This flange carries a cryocooler on a vacuum vessel and stays put when the drive above is lifted off.

Heights are from the port face. The port takes a flat 180 mm flange on 16 M6 studs on a 164 mm circle, one stud on the motor axis, with the O-ring in the vessel. A spanner reaches the nuts from the side.

From below comes the stainless cylinder, joined for life: a 93 mm neck up to +3 mm, with a 96 mm shoulder at 0. The drive block, 108 mm square, lands at +27 mm. Its spigot is 89.92 mm across and 19 mm long, with a 91 x 2 mm O-ring round the root. Its four M12 bolts reach 12.5 mm below the block, at ±34 mm along the motor axis and ±44 mm across.

Helium inside reaches 27 bar; the underside sees 1e-5 mbar. Yearly need: 300.

The drive must lift off without disturbing the vessel's joint. The vessel's side is a 10 mm plate with 16 holes of 6.6 mm. The drive's side is a square boss 17 mm high.

The boss is there for the M12 threads. Drilled 18.8 mm deep, they would pierce a 10 mm plate and leak into the vessel; here 8 mm of metal stays below them.

Square corners would come within 5.6 mm of the nearest stud centres, and an M6 nut alone needs 5.5 mm. I cut them to a 142 mm circle, which leaves 11 mm and room for a spanner.

The O-ring pocket is 1.5 mm deep, so the 2 mm cord is squeezed by 25%. The part is turned from 304, which welds to the cylinder, then milled and drilled. The 90 mm bore and the seal faces are ground after welding, which can distort them.

The model, in build123d:

```python
"""Flange."""

from math import cos, radians, sin
from build123d import *

def polar(r, *angles):
    return [(r * cos(radians(a)), r * sin(radians(a))) for a in angles]


def corners(u, v):
    return [(-u, -v), (u, -v), (u, v), (-u, v)]


PITCH = {3: 0.5, 4: 0.7, 5: 0.8, 6: 1, 8: 1.25, 12: 1.75}
CLEAR = {3: 3.4, 4: 4.5, 5: 5.5, 6: 6.6, 8: 9, 12: 13}
face_seal_h = 1.5
face_seal_w = 2.5  # pocket for a 2 cord round a spigot
edge = 0.5
braze_play = 0.1
stub_d = 93
stub_l = 3
flange_d = 180
flange_t = 10
boss_h = 17
boss_d = 142
flange_holes = polar(82, *[22.5 * i for i in range(16)])
block_w = 108
head_bolts, head_tap = corners(34, 44), 16
plug_d = 90
DOWN = (Align.CENTER, Align.CENTER, Align.MAX)
CUT = Mode.SUBTRACT


def step(d, z0, z1, mode=Mode.ADD):
    with Locations((0, 0, (z0 + z1) / 2)):
        Cylinder(d / 2, abs(z1 - z0), mode=mode)


def rim(d, z):
    return [e for e in edges().filter_by(GeomType.CIRCLE) if abs(e.radius - d / 2) < 1e-4 and abs(e.arc_center.Z - z) < 1e-4]


def drilled(d, depth):
    Cylinder(d / 2, depth, align=DOWN, mode=CUT)


def face_seal_bore(d, depth):
    drilled(d, depth)
    drilled(d + 2 * face_seal_w, face_seal_h)
    with top(-face_seal_h):
        Cone(d / 2, d / 2 + edge, edge, align=DOWN, mode=CUT)


def tapped(size, depth):
    drilled(size, depth)
    drilled(round(size - PITCH[size], 1), depth + 1.6 * PITCH[size])


def through(d, places):
    with Locations(*places):
        Hole(d / 2)


def top(z):
    return Locations((0, 0, z))


with BuildPart() as p:
    step(flange_d, 0, flange_t)
    chamfer(rim(flange_d, 0) + rim(flange_d, flange_t), edge)
    with BuildSketch(Plane.XY.offset(flange_t)):
        Rectangle(block_w, block_w)
        Circle(boss_d / 2, mode=Mode.INTERSECT)
    extrude(amount=boss_h)
    with top(flange_t + boss_h):
        face_seal_bore(plug_d, flange_t + boss_h)
        with Locations(*head_bolts):
            tapped(12, head_tap)
    step(stub_d + braze_play, 0, stub_l, CUT)
    through(CLEAR[6], flange_holes)

result = p.part
```
